- Job: protect a cable where it passes through the steel ballast of a mobile glazing machine, from the battery tray to the inside of the base.
- The way is a drilled hole of 20 mm through 60 mm of painted steel. Against the steel's outer face lies a 12.7 mm aluminium plate, with a window wide enough to clear the hole all round.
- Each way carries one power cable of up to 11 mm, or three leads of 5 mm.
- Neighbouring ways are 40 mm apart across and 38.1 mm apart in height.
- The cable must touch neither the edges of the hole nor those of the plate. It is pulled through after this part is in, and shakes while the machine travels.
- Indoor use, some oil mist.
- 48 a year.

The cable needs a smooth, insulating way past two metal edges, so a plain tube does the job once its ends are rounded inside. I saw it from PA6 tube, which resists oil and chafing; a moulded flange would need a tool for 48 pieces a year.

The outside is 19.9 mm, a slip fit in the 20 mm hole with room for a film of adhesive. The bore is 17 mm. That leaves 3 mm all round the thickest cable, and three 5 mm leads, which bundle to about 11 mm, pass as easily. The wall is 1.45 mm.

Steel and plate together are 72.7 mm thick. The liner is 78.7 mm long, so it stands 3 mm proud at each end and a cable that bends away there leans on nylon. A bore sawn off square would scrape the cable as it is pulled in and chafe it as the machine shakes, so both ends of the bore are rounded to 1 mm, and freed of burrs before the liner is glued in; that leaves 0.45 mm of the wall flat. Both ends are alike, so it can't go in the wrong way round.

The part in CadQuery (millimetres):

```python
"""Cable liner."""

import cadquery as cq

T13 = 12.7
BASE_WALL = 60
LINER_D, LINER_BORE, LINER_OUT = 20, 17, 3
LINER_ROUND = 1  # at both ends of the bore, where the cable rubs

outside = LINER_D - 0.1
bore = LINER_BORE
length = BASE_WALL + T13 + 2 * LINER_OUT

spacer = (
    cq.Workplane("XY")
    .circle(outside / 2)
    .circle(bore / 2)
    .extrude(length)
    .edges(cq.selectors.RadiusNthSelector(0))
    .fillet(LINER_ROUND)
)

result = spacer
```
